This end shield carries a servo motor on its machine and holds the shaft's fixed bearing. Measured rearwards from the mounting face, the machine takes a 180 mm square flange with four 13.5 mm holes on a 200 mm circle and a 114.3 h7 spigot, 4 mm high; the motor's housing begins at 18 mm, with a 163 mm bore and eight M6 threads at (±47, ±79) and (±79, ±47) mm; the 45 x 85 x 19 bearing begins at 10 mm, behind a 45 x 62 x 8 shaft seal, and a steel ring, 112 mm across and 98 mm across its four flats, clamps it from behind with four M5 screws on a 94 mm circle, put in from the front. The bearing brings 2.3 kN across and 0.9 kN along the axis, coolant sprays the front, a circlip must pass through to the shaft after the bearing is in, and 10,000 shields are needed a year.

Flange, spigot, bearing seat and housing register must share one axis, so I put them in one piece: an A380 die casting, turned on both sides. At 10,000 a year a die pays for the coring.

A solid 18 mm flange would cast badly. I hollow it from behind to 6 mm from the mounting face and leave ribbed bosses round the screw holes. A 12 mm deep groove with twelve sunken ribs lightens the front, with 4 mm of metal behind it. Eight pockets lie inside the spigot.

The bearing seat is bored to 84.98 mm in a hub with ribs round it. Ahead of it, a 2 mm lip backs the seal; its 60 mm bore lets the circlip through. Lugs on the eight rear ribs centre and clock the clamp ring. The hub ends at 28.7 mm, 0.3 mm short of the bearing's rear face, so the ring always bears on the bearing. The 162.98 mm register carries an O-ring groove, and the M6 heads sink 11 mm deep.

The part in CadQuery (millimetres):

```python
"""Front shield."""

import math
import cadquery as cq

STOCK = 0.5  # on cast faces that are machined
DRAFT = 1.5  # outer walls
CORE_DRAFT = 3  # pockets and cores
BORE_DRAFT = 2  # cored holes and ribs
CAST_R, ROOT_R = 1.5, 0.6
LEAD = 0.5  # lead-in chamfers
SHIELD_SLIP = 0.02
FRONT_SEAT_FIT = 0.02
GLAND_W = 2.65
GLAND_DEPTH = 1.55
GLAND_AT = 1.5
CLEAR = {3: 3.4, 4: 4.5, 5: 5.5, 6: 6.6}  # clearance holes
FRAME, FRAME_R, FLANGE_T = 180, 22, 18
MOUNT_PCD, MOUNT_D = 200, 13.5
SPIGOT_D, SPIGOT_H = 114.28, 4  # 114.3 h7
FRONT_BEARING, FRONT_BEARING_Z = (45, 85, 19), 10  # 6209
SEAL_D, SEAL_W, SEAL_Z = 62, 8, -2.5
RETAINER_GAP = 0.3  # off the hub, so that it always bears on the outer ring
RETAINER_Z = FRONT_BEARING_Z + FRONT_BEARING[2]
BOSS_H, BOSS_R = 3, 52.5  # the pocketed face inside the spigot
MOAT_IN, MOAT_OUT, MOAT_DEPTH = 64, 79.5, 12  # the groove round the spigot
MOAT_RIBS, MOAT_RIB_W, MOAT_RIB_Z = 12, 3.5, 3.5
POCKETS, POCKET_IN, POCKET_OUT, POCKET_FLOOR, SPOKE_W = 8, 35, 48, 5, 8
RETAINER_PCD, RETAINER_SCREW, RETAINER_BOSS_R, RETAINER_SINK_D, RETAINER_SEAT_Z = 94, 5, 9, 10, 6
BOLT, BOLT_A, BOLT_B, BOLT_SINK_D, BOLT_SINK_DEPTH = 6, 47, 79, 13, 11
WEB = 4
HOLLOW_R, HOLLOW_RIM, HOLLOW_FLOOR, MOUNT_BOSS_R, BOLT_BOSS_R = 83.2, 3.2, 6, 11, 9.2  # the flange is cored from behind
FRONT_HUB_R, FRONT_HUB_Z, FRONT_POST_R = 48, RETAINER_Z - RETAINER_GAP, 6
LIP_D, LIP_T, CIRCLIP_ROOM_D = 60, 2, 78  # the lip passes the opened circlip and the sleeve that presses the inner ring
BACK_RIBS, BACK_RIB_W, FRONT_RIB_Z = 8, 3, 21
SPOKE_CORE_R, SPOKE_CORE_L, SPOKE_CORE_W, SPOKE_CORE_Z = 37.3, 8, 3, 1.5
NEST_D, NEST_LUG_L, NEST_Z = 107.5, 6, FRONT_HUB_Z + 3  # a lug on each rib; two at each flat centre and clock the retainer
REGISTER_D, REGISTER_H, REGISTER_IN_R = 163, 7, 76


def tan(degrees):
    return math.tan(math.radians(degrees))


def polar(radius, degrees):
    return radius * math.cos(math.radians(degrees)), radius * math.sin(math.radians(degrees))


def turned(point, degrees):
    (c, s), (x, y) = polar(1, degrees), point
    return c * x - s * y, s * x + c * y


def diagonal(circle):
    return [polar(circle / 2, 45 + 90 * k) for k in range(4)]


BOLTS = [turned((x, BOLT_B), 90 * k) for k in range(4) for x in (BOLT_A, -BOLT_A)]
MOAT_RIB_ANGLES = [360 * k / MOAT_RIBS for k in range(MOAT_RIBS)]
BACK_RIB_ANGLES = [360 * (k + 0.5) / BACK_RIBS for k in range(BACK_RIBS)]


def revolved(corners):
    """A turned solid with its profile through the corners, rounded where they have a radius."""
    profile = cq.Sketch().polygon([corner[:2] for corner in [*corners, corners[0]]])
    for x, y, radius in [corner for corner in corners if len(corner) == 3]:
        profile.reset().vertices(cq.selectors.NearestToPointSelector((x, y, 0))).fillet(radius)
    return cq.Workplane("XZ").placeSketch(profile.reset()).revolve(360, (0, 0, 0), (0, 1, 0))


def rounded_square(side, radius):
    return cq.Sketch().rect(side, side).vertices().fillet(radius).reset()


def round_sharp_corners(face, radius):
    """The face, rounded at the corners at which the outline kinks."""
    def kinks(vertex):
        a, b = [edge.tangentAt(end) for edge in edges for end in (0, 1) if (edge.positionAt(end) - vertex.Center()).Length < 0.001]
        return a.cross(b).Length > 0.02
    edges = face.Edges()
    return face.fillet2D(radius, [vertex for vertex in face.Vertices() if kinks(vertex)])


def rib_section(width, top, root, start, angle):
    """The drafted section of a radial rib, standing at radius start."""
    spread = abs(root - top) * tan(BORE_DRAFT)
    plane = cq.Plane((*polar(start, angle), 0), (*polar(1, angle + 90), 0), (*polar(1, angle), 0))
    return cq.Workplane(plane).polyline([(width / 2 + spread, root), (width / 2, top), (-width / 2, top), (-width / 2 - spread, root)]).close()


def cones(places, start, end, start_r, end_r):
    """A cone at each place, from one height to another."""
    way = cq.Vector(0, 0, math.copysign(1, end - start))
    return cq.Workplane(obj=cq.Compound.makeCompound(
        [cq.Solid.makeCone(start_r, end_r, abs(end - start), cq.Vector(x, y, start), way) for x, y in places]))


def all_round(*parts):
    """The parts, repeated at each quarter turn."""
    turns = [cq.Location((0, 0, 0), (0, 0, 1), 90 * k) for k in range(4)]
    return cq.Workplane(obj=cq.Compound.makeCompound(
        [solid.moved(turn) for part in parts for solid in part.val().Solids() for turn in turns]))


def register(diameter, slip, face, way, height):
    """Profile of a turned register from its joint face to its end, with the O-ring's groove."""
    r = (diameter - slip) / 2
    steps = [(r, 0), (r, GLAND_AT), (diameter / 2 - GLAND_DEPTH, GLAND_AT), (diameter / 2 - GLAND_DEPTH, GLAND_AT + GLAND_W),
             (r, GLAND_AT + GLAND_W), (r, height - LEAD), (r - LEAD, height)]
    return [(radius, face + way * z) for radius, z in steps]


CORNER_REACH = FRAME / math.sqrt(2)
SEAL_FLOOR = SEAL_Z + SEAL_W
MOAT_LEAN = MOAT_DEPTH * tan(CORE_DRAFT)
FRONT_FACE = [(SEAL_D / 2 + LEAD, -BOSS_H), (BOSS_R, -BOSS_H), (BOSS_R + SPIGOT_H - BOSS_H, -SPIGOT_H),
              (SPIGOT_D / 2 - LEAD, -SPIGOT_H), (SPIGOT_D / 2, LEAD - SPIGOT_H), (SPIGOT_D / 2, 0)]
SEAL_SEAT = [(SEAL_D / 2 + LEAD, -BOSS_H), (SEAL_D / 2, LEAD - BOSS_H), (SEAL_D / 2, SEAL_FLOOR), (LIP_D / 2, SEAL_FLOOR)]
NEST = [(NEST_D / 2 + LEAD, NEST_Z), (NEST_D / 2, NEST_Z - LEAD), (NEST_D / 2, FRONT_HUB_Z)]
FRONT_SEAT_R = (FRONT_BEARING[1] - FRONT_SEAT_FIT) / 2
FRONT_SEAT = [(FRONT_SEAT_R + LEAD, FRONT_HUB_Z), (FRONT_SEAT_R, FRONT_HUB_Z - LEAD), (FRONT_SEAT_R, FRONT_BEARING_Z),
              (CIRCLIP_ROOM_D / 2, FRONT_BEARING_Z), (CIRCLIP_ROOM_D / 2, SEAL_FLOOR + LIP_T), (LIP_D / 2, SEAL_FLOOR + LIP_T)]
FRONT_REGISTER = register(REGISTER_D, SHIELD_SLIP, FLANGE_T, 1, REGISTER_H)


def front_pockets():
    """The pockets inside the spigot, each between two spokes and beside the boss of a retainer screw."""
    pocket = (
        cq.Sketch()
        .polygon([(0, 0), (2 * POCKET_OUT, 0), polar(2 * POCKET_OUT, 360 / POCKETS), (0, 0)])
        .circle(POCKET_OUT, mode="i")
        .circle(POCKET_IN, mode="s")
        .parray(POCKET_IN, 0, 360, POCKETS)
        .rect(POCKET_OUT, SPOKE_W, mode="s")
        .reset()
        .push(diagonal(RETAINER_PCD))
        .circle(RETAINER_BOSS_R, mode="s")
        .reset()
        .vertices()
        .filter(lambda vertex: not POCKET_IN + 1 < vertex.Center().Length < POCKET_OUT - 1)
        .fillet(CAST_R)
        .reset()
    )
    pair = (
        cq.Workplane(origin=(0, 0, -BOSS_H - STOCK))
        .placeSketch(pocket)
        .extrude(BOSS_H + STOCK + POCKET_FLOOR, taper=CORE_DRAFT)
        .faces(">Z")
        .edges()
        .fillet(ROOT_R)
        .mirror("XZ", union=True)
    )
    return all_round(pair)


def front_moat():
    """The groove round the spigot, between its sunken ribs."""
    moat = revolved([(MOAT_IN, -STOCK), (MOAT_IN + MOAT_LEAN, MOAT_DEPTH, CAST_R), (MOAT_OUT - MOAT_LEAN, MOAT_DEPTH, CAST_R), (MOAT_OUT, -STOCK)])
    for angle in MOAT_RIB_ANGLES:
        moat = moat.cut(rib_section(MOAT_RIB_W, MOAT_RIB_Z, MOAT_DEPTH + 1, MOAT_IN - 1, angle).extrude(MOAT_OUT - MOAT_IN + 2))
    return (
        moat.edges()
        .filter(lambda edge: edge.geomType() != "CIRCLE" and MOAT_RIB_Z + 1 < edge.Center().z < MOAT_DEPTH + 1)
        .fillet(ROOT_R)
    )


def flange_hollows():
    """The hollows in the flange's back, round the ribbed bosses of bolts and mounting holes"""
    outlines = (
        rounded_square(FRAME - 2 * HOLLOW_RIM, FRAME_R - HOLLOW_RIM)
        .circle(HOLLOW_R, mode="s")
        .push(BOLTS)
        .circle(BOLT_BOSS_R, mode="s")
        .reset()
        .push(diagonal(MOUNT_PCD))
        .circle(MOUNT_BOSS_R, mode="s")
        .reset()
    )
    for k, (x, y) in enumerate(diagonal(MOUNT_PCD)):
        for angle in (90 * k, 90 * k + 90, 90 * k + 225):
            dx, dy = polar(MOUNT_BOSS_R, angle)
            outlines.push([(x + dx, y + dy)]).rect(2 * MOUNT_BOSS_R, BACK_RIB_W, angle, mode="s").reset()
    depth = FLANGE_T + STOCK - HOLLOW_FLOOR
    quarter = []
    for face in outlines:
        if face.Center().x > -1 and face.Center().y > 1:
            mouth = round_sharp_corners(face, 1).outerWire()
            floor = mouth.offset2D(-depth * tan(DRAFT), "intersection")[0]
            hollow = cq.Solid.makeLoft([mouth.moved(cq.Location((0, 0, FLANGE_T + STOCK))), floor.moved(cq.Location((0, 0, HOLLOW_FLOOR)))])
            quarter.append(cq.Workplane(obj=hollow).faces("<Z").edges().fillet(ROOT_R))
    return all_round(*quarter)


def spoke_cores():
    """The four plain spokes are cored from behind"""
    depth = FRONT_BEARING_Z + STOCK - SPOKE_CORE_Z
    narrowing = 2 * depth * tan(BORE_DRAFT)
    core = (
        cq.Workplane(origin=(SPOKE_CORE_R, 0, FRONT_BEARING_Z + STOCK))
        .slot2D(SPOKE_CORE_L, SPOKE_CORE_W)
        .workplane(offset=-depth)
        .slot2D(SPOKE_CORE_L - narrowing, SPOKE_CORE_W - narrowing)
        .loft()
    )
    return all_round(core)


def front_casting():
    """The front shield as it leaves the die, which parts at the flange's back."""
    face, boss, spigot, back = -STOCK, -BOSS_H - STOCK, -SPIGOT_H - STOCK, FLANGE_T + STOCK
    rim, hub, floor = back + REGISTER_H, FRONT_HUB_Z + STOCK, MOAT_DEPTH + WEB
    spigot_r, register_r = SPIGOT_D / 2 + STOCK, REGISTER_D / 2 + STOCK
    seal_r, seat_r = SEAL_D / 2 - STOCK, FRONT_BEARING[1] / 2 - STOCK / 2
    lean = (back - face) * tan(DRAFT)
    casting = (
        cq.Workplane(origin=(0, 0, back))
        .placeSketch(rounded_square(FRAME, FRAME_R), rounded_square(FRAME - 2 * lean, FRAME_R - lean).moved(cq.Location((0, 0, face - back))))
        .loft()
    )
    casting = casting.union(revolved(
        [(0, boss), (BOSS_R, boss), (BOSS_R + SPIGOT_H - BOSS_H, spigot), (spigot_r, spigot), (spigot_r + SPIGOT_H * tan(DRAFT), face),
         (register_r, face), (register_r + REGISTER_H * tan(DRAFT), back), (register_r, rim), (REGISTER_IN_R, rim), (REGISTER_IN_R, hub), (0, hub)]))
    casting = casting.cut(front_moat())
    # the hollow round the hub, with its ribs and posts
    casting = casting.cut(revolved(
        [(FRONT_HUB_R, hub), (FRONT_HUB_R + (hub - WEB) * tan(CORE_DRAFT), WEB + STOCK, CAST_R), (MOAT_IN - WEB - MOAT_LEAN, WEB + STOCK, CAST_R),
         (MOAT_IN - WEB, floor, CAST_R), (REGISTER_IN_R - (rim - floor) * tan(CORE_DRAFT), floor, CAST_R), (REGISTER_IN_R, rim),
         (register_r, rim), (register_r, hub)]))
    for angle in BACK_RIB_ANGLES:
        casting = casting.union(rib_section(BACK_RIB_W, FRONT_RIB_Z, WEB, FRONT_HUB_R - 1, angle).extrude(MOAT_IN - FRONT_HUB_R))
        casting = casting.union(rib_section(BACK_RIB_W, FRONT_RIB_Z, floor - 1, MOAT_IN - 1, angle).extrude(REGISTER_IN_R - MOAT_IN + 2))
    lugs = (
        cq.Workplane(origin=(0, 0, FRONT_RIB_Z))
        .polarArray(NEST_D / 2 - 2 * STOCK + NEST_LUG_L / 2, BACK_RIB_ANGLES[0], 360, BACK_RIBS)
        .rect(NEST_LUG_L, BACK_RIB_W)
        .extrude(NEST_Z + STOCK - FRONT_RIB_Z, taper=BORE_DRAFT)
    )
    casting = casting.union(lugs)
    casting = casting.union(cones(diagonal(RETAINER_PCD), WEB, hub, FRONT_POST_R + (hub - WEB) * tan(BORE_DRAFT), FRONT_POST_R))
    casting = casting.cut(front_pockets()).cut(flange_hollows()).cut(spoke_cores())
    # cored seats and holes
    lip_front, lip_back, shoulder = SEAL_FLOOR - STOCK, SEAL_FLOOR + LIP_T + STOCK, FRONT_BEARING_Z + STOCK
    casting = casting.cut(revolved(
        [(0, boss), (seal_r, boss), (seal_r - SEAL_W * tan(BORE_DRAFT), lip_front), (LIP_D / 2 - STOCK, lip_front), (LIP_D / 2 - STOCK + 0.1, lip_back),
         (CIRCLIP_ROOM_D / 2 - STOCK - 0.1, lip_back), (CIRCLIP_ROOM_D / 2 - STOCK, shoulder), (seat_r - (hub - shoulder) * tan(BORE_DRAFT), shoulder),
         (seat_r, hub), (0, hub)]))
    for places, d, start, end in ((diagonal(MOUNT_PCD), MOUNT_D - STOCK, face, back),
                                  (BOLTS, BOLT_SINK_D, face, BOLT_SINK_DEPTH), (BOLTS, CLEAR[BOLT] - STOCK, BOLT_SINK_DEPTH, back),
                                  (diagonal(RETAINER_PCD), RETAINER_SINK_D, boss, RETAINER_SEAT_Z), (diagonal(RETAINER_PCD), CLEAR[RETAINER_SCREW] - STOCK, hub, RETAINER_SEAT_Z)):
        casting = casting.cut(cones(places, start, end, d / 2, d / 2 - abs(end - start) * tan(BORE_DRAFT)))
    return casting


front, back = -SPIGOT_H - 1, NEST_Z + 1
shield = front_casting().cut(revolved(
    [(0, front), (0, back), (CORNER_REACH, back), (CORNER_REACH, FLANGE_T), *FRONT_REGISTER, (MOAT_IN, FLANGE_T + REGISTER_H), (MOAT_IN, NEST_Z),
     *NEST, *FRONT_SEAT, *SEAL_SEAT[:0:-1], *FRONT_FACE, (CORNER_REACH, 0), (CORNER_REACH, front)]))
for places, d in ((diagonal(MOUNT_PCD), MOUNT_D), (BOLTS, CLEAR[BOLT]), (diagonal(RETAINER_PCD), CLEAR[RETAINER_SCREW])):
    shield = shield.cut(cq.Workplane(origin=(0, 0, front)).pushPoints(places).circle(d / 2).extrude(back - front))
shield = shield.cut(cones(diagonal(MOUNT_PCD), 0, LEAD, MOUNT_D / 2 + LEAD, MOUNT_D / 2))

result = shield
```
